A small diesel's silencer needs a partition near each end of its shell, two per machine and 120 a year. The shell is a round tube, 98 mm inside and 210 long. Each partition stands 6 mm in from an end, and a domed cap closes the shell beyond it.

Gas enters and leaves on the centre line through pipes of 47 mm bore, whose mouths are about 58 mm from the partitions. The jet must not shoot straight through. The open area should still be at least 80% of the pipe's, so that the engine can breathe.

Pressure is low, around 0.1 bar, but the part runs hot, shakes with the engine and sees wet soot when cold. The caps go on last, so each partition can be reached from its own end.

The middle has to be solid and the openings lie round it. Eight 16 mm holes on a 68 mm circle leave a blank disc 52 mm across, wider than the 47 mm bore, so the jet strikes metal and spreads before it passes.

The holes add up to 1,608 mm², against 1,735 for the pipe: 93%. Back pressure still has to be measured on the engine. There are 10 mm of metal between neighbouring holes and about 7 to the rim.

I make it a flat disc, laser-cut from 2 mm S235, which is easy to weld to a thin shell. At 97.8 across it slips into the 98 bore with 0.1 mm all round, close enough to weld round the edge without filler gaps. Heat-resistant paint for 600 °C covers what it can reach. Both ends take the same part.

CAD program (build123d, mm):

```python
"""Baffle."""

import math
from build123d import *

PIPE_WALL = 2
SILENCER_D = 102
CUT = Mode.SUBTRACT


def polar(radius, angle):
    return radius * math.cos(math.radians(angle)), radius * math.sin(math.radians(angle))


def circle_of(count, diameter, start=0):
    return [polar(diameter / 2, start + 360 * k / count) for k in range(count)]


def disc(d):
    with BuildSketch() as sketch:
        Circle(d / 2)
    return sketch.sketch


shape = disc(SILENCER_D - 2 * PIPE_WALL - 0.2)
thickness = PIPE_WALL
holes = [(x, y, 16) for x, y in circle_of(8, 68)]

with BuildPart() as flat:
    with BuildSketch():
        add(shape)
        for x, y, d in holes:
            with Locations((x, y)):
                Circle(d / 2, mode=CUT)
    extrude(amount=thickness)

result = flat.part
```
